Background: a crawler drives on two screw drums beside its hull. Behind each drum sits a fixed motor pod, and this part hangs that pod on the hull.

Requirements, measured from the drum's axis:

- The pod offers a 66 mm spigot, 12 mm long, and a shoulder face out to 88 mm that may be threaded.
- The drum's hub turns 13.5 mm ahead of that shoulder.
- The hull offers an arm 12 mm wide and 20 mm high. Its top is 38 mm above the axis, and it reaches from 91 to 60 mm inboard. Along the axis it stands level with the spigot, and its end has 2 mm chamfers above and below. It may be drilled and threaded.
- Peak load: 510 N of thrust along the axis and 15 N m about it.
- It must come off with pod and drum as one unit, upwards.
- Silt and sewage.
- One on each side of the crawler, 240 a year; a single version is preferred.

Thrust bends the part sideways out of its plane, so thickness matters most. The gap allows 13.5 mm; a 12 mm plate of 6061-T6, milled and anodised, leaves 1.5 mm to the turning hub.

It sits on top of the arm, so the whole drum unit lifts off. Two M4 screws keep it from tipping over the arm's edge, with 510 x 38 / 6 / 2 = 1,600 N each. Two 4 mm dowels 21 mm apart take the sideways moment: 510 x 86 / 21 = 2,090 N on the outer one, or 104 MPa on its 5 mm depth. Over the arm the section is 16 x 12 mm. At the outer dowel it sees 510 x 65 / 384 = 86 MPa of bending, well under the alloy's yield.

A solid web widens from there to an 88 mm ring round the spigot. Six M4 screws hold the pod. Their heads must be sunk because of the narrow gap, and the holes are countersunk from both faces, so the same piece turns round for the other side.

The part in CadQuery (millimetres):

```python
"""Rear bracket, drawn as on the crawler's left side.

x runs forward from the pod's shoulder, y outward from the hull's middle, z up from the floor; the drum's axis lies at y = 140, z = 85.
"""

import math
import cadquery as cq

CLEAR = {2: 2.4, 2.5: 2.9, 3: 3.4, 4: 4.5, 5: 5.5, 6: 6.6, 8: 9}
SUNK_HEAD = 2.24  # times the thread, ISO 10642
DRUM_Y = 140
FLIGHT_R = 85
DRUM_Z = FLIGHT_R
POD_D = 88
POD_SCREW_R = 38
POD_SPIGOT = 66
BRACKET_T = 12
BRACKET_TOP = 139
STRUT = 7
LUG_END, LUG_TOP, LUG_H = 80, 123, 20
LUG_TAPS = (61, 69)
LUG_DOWELS = (54, 75)  # they take the moment of the drum's thrust
HULL_W = 49


def bracket_outline(ring_r):
    """Seen along the crawler: a beam on top of the hull's arm, and a solid web from the arm's end to the ring."""
    lug_z, post = LUG_TOP - LUG_H, LUG_END + 0.5

    def tangent(point, side):
        dy, dz = point[0] - DRUM_Y, point[1] - DRUM_Z
        a = math.atan2(dz, dy) + side * math.acos(ring_r / math.hypot(dy, dz))
        return DRUM_Y + ring_r * math.cos(a), DRUM_Z + ring_r * math.sin(a)

    knee, heel = (post + STRUT, BRACKET_TOP), (post, lug_z + 3)
    return (
        cq.Workplane("YZ")
        .moveTo(HULL_W + 0.5, LUG_TOP)
        .lineTo(post, LUG_TOP)
        .lineTo(*heel)
        .lineTo(*tangent(heel, 1))
        .threePointArc((DRUM_Y + ring_r, DRUM_Z), tangent(knee, -1))
        .lineTo(*knee)
        .lineTo(HULL_W + 0.5, BRACKET_TOP)
        .close()
    )


p = (
    bracket_outline(POD_D / 2)
    .extrude(BRACKET_T)
    .edges(cq.selectors.NearestToPointSelector((BRACKET_T / 2, LUG_END + 0.5, LUG_TOP)))
    .fillet(2.2)
)

# the pod's spigot, with a lead-in at both ends
p = (
    p.faces(">X")
    .workplane(origin=(BRACKET_T, DRUM_Y, DRUM_Z))
    .hole(POD_SPIGOT)
    .edges("%CIRCLE")
    .edges(cq.selectors.RadiusNthSelector(1))
    .chamfer(0.5)
)

# from both faces, so that one piece serves both sides
for face, x in ((">X", BRACKET_T), ("<X", 0)):
    p = (
        p.faces(face)
        .workplane(origin=(x, DRUM_Y, DRUM_Z))
        .polarArray(POD_SCREW_R, 0, 360, 6)
        .cskHole(CLEAR[4], SUNK_HEAD * 4, 90)
    )

screws = (
    cq.Workplane("XY", origin=(BRACKET_T / 2, 0, LUG_TOP))
    .pushPoints([(0, y) for y in LUG_TAPS])
    .circle(CLEAR[4] / 2)
    .extrude(BRACKET_TOP - LUG_TOP)
)
dowels = (
    cq.Workplane("XY", origin=(BRACKET_T / 2, 0, LUG_TOP))
    .pushPoints([(0, y) for y in LUG_DOWELS])
    .circle(4 / 2)
    .extrude(5)
)

result = p.cut(screws).cut(dowels)
```
